- Carries one end of the knife shaft of a fruit crusher where it passes through a hopper wall.
- Shaft: 16 mm stainless bar, level, up to 70 turns a minute.
- Wall: 1 mm stainless, leaning 22.9° from upright. Its hole is 24.4 mm wide and 27 mm high.
- Two M6 screws stand square to the wall, level with the shaft and 23 mm each side of it, heads inside and nuts outside.
- Along the shaft there are 40 mm free on each side of the wall. At one end of the machine, two clips on the shaft run against the bush's ends and locate the shaft; their grooves will follow the bush.
- Worst load in a jam: 1.2 kN across the shaft at the clips, 0.7 kN at the other end, where the shaft stops 2.4 mm past the wall's outer face and has a 1 mm chamfer.
- Juice inside, hosing, a drop of vegetable oil now and then.
- 6,000 a year, one design for both ends.

A leaning wall and a level shaft call for a flange at an angle to the bore. That is awkward to machine and simple to mould, so the bush is injection moulded in nylon (PA6), which runs on stainless steel with little oil.

The body is 24 mm across and reaches 18 mm into the hopper and 14 mm out. Its ends are square to the shaft, so the clips run flat on them. The flange is 4 mm thick and lies on the outside of the wall.

The bore is 16.3 mm, because wet nylon swells. It is straight for 8 mm in the middle and opens by 1° toward both ends, so that two cores, one from each end, pull out. On that straight part 1.2 kN makes 1,200 / (16 x 8) = 9 MPa. At the other end the shaft covers only 5.4 mm of it, and 0.7 kN makes 700 / (16 x 5.4) = 8 MPa.

The screw holes run along the shaft, in the direction in which the mould opens. They are 7.5 mm wide so that the M6 screws can pass at 23° to them.

The model, in FreeCAD:

```python
"""Knife bush. A bush whose flange leans with the side wall.

The shaft lies along z, with +z out of the hopper and +y up. The origin is where its axis meets the wall's outer face.
"""

from math import atan2, degrees, radians, tan

import FreeCAD as App
import Part
from FreeCAD import Vector

HOPPER_W = 432
HOPPER_H = 308
RIM = 24
THROAT_Y = 95
THROAT_H = 78
MOUTH_Y = HOPPER_W / 2 - RIM
RISE = HOPPER_H - THROAT_H
SIDE_SLOPE = degrees(atan2(RISE, MOUTH_Y - THROAT_Y))
RUNNING_BORE = 16.3
DRAFT = 0.6
LEAN = tan(radians(DRAFT))
BUSH_D, BUSH_IN, BUSH_OUT, BUSH_FLANGE, BUSH_SCREW_X = 24, 18, 14, 4, 23

X = Vector(1, 0, 0)
Z = Vector(0, 0, 1)


def drafted_bore(d, below, above, land):
    """A bore along z that is straight for a land each side of the middle, and opens a little toward both ends."""
    lean = tan(radians(1))
    profile = Part.makePolygon([
        Vector(0, 0, -below),
        Vector(d / 2 + (below - land) * lean, 0, -below),
        Vector(d / 2, 0, -land),
        Vector(d / 2, 0, land),
        Vector(d / 2 + (above - land) * lean, 0, above),
        Vector(0, 0, above),
        Vector(0, 0, -below),
    ])
    return Part.Face(profile).revolve(Vector(0, 0, 0), Z, 360)


BUSH_SEAT = App.Rotation(X, 90 - SIDE_SLOPE)


def below_seat(height):
    """The space under a plane at a height over the seat."""
    space = Part.makeBox(200, 200, 100, Vector(-100, -100, height - 100))
    space.Placement = App.Placement(Vector(0, 0, 0), BUSH_SEAT)
    return space


def cone(bottom, top):
    """A cone over the whole length of the bush."""
    return Part.makeCone(bottom, top, BUSH_IN + BUSH_OUT, Vector(0, 0, -BUSH_IN), Z)


def drafted_slot(length, width, taper):
    """A slot along x over the whole length of the bush, narrowing toward the top."""
    height = BUSH_IN + BUSH_OUT
    bottom = width / 2
    top = bottom - height * tan(radians(taper))
    end_x = (length - width) / 2
    middle = Part.Face(Part.makePolygon([
        Vector(-end_x, -bottom, -BUSH_IN),
        Vector(-end_x, bottom, -BUSH_IN),
        Vector(-end_x, top, BUSH_OUT),
        Vector(-end_x, -top, BUSH_OUT),
        Vector(-end_x, -bottom, -BUSH_IN),
    ])).extrude(Vector(2 * end_x, 0, 0))
    # Half a cone rounds each end
    right = Part.makeCone(bottom, top, height, Vector(end_x, 0, -BUSH_IN), Z, 180)
    right = right.rotated(Vector(end_x, 0, 0), Z, -90)
    left = right.rotated(Vector(0, 0, 0), Z, 180)
    return middle.multiFuse([right, left]).removeSplitter()


radius = BUSH_D / 2
spigot = cone(radius - BUSH_IN * LEAN, radius + BUSH_OUT * LEAN).common(below_seat(BUSH_FLANGE / 2))

screw_centre = BUSH_SEAT.multVec(Vector(0, 0, BUSH_FLANGE / 2))
screw_holes = [
    Part.makeCylinder(7.5 / 2, BUSH_OUT, Vector(x, screw_centre.y, screw_centre.z - BUSH_OUT / 2))
    for x in (-BUSH_SCREW_X, BUSH_SCREW_X)
]

bush = drafted_slot(2 * BUSH_SCREW_X + 24, BUSH_D + 12, 2).common(below_seat(BUSH_FLANGE))
bush = bush.fuse(cone(radius + BUSH_IN * LEAN, radius - BUSH_OUT * LEAN))
bush = bush.cut(below_seat(0))
bush = bush.fuse(spigot)
bush = bush.cut(drafted_bore(RUNNING_BORE, BUSH_IN, BUSH_OUT, 4))
for hole in screw_holes:
    bush = bush.cut(hole)

result = bush.removeSplitter()
Part.show(result)
```
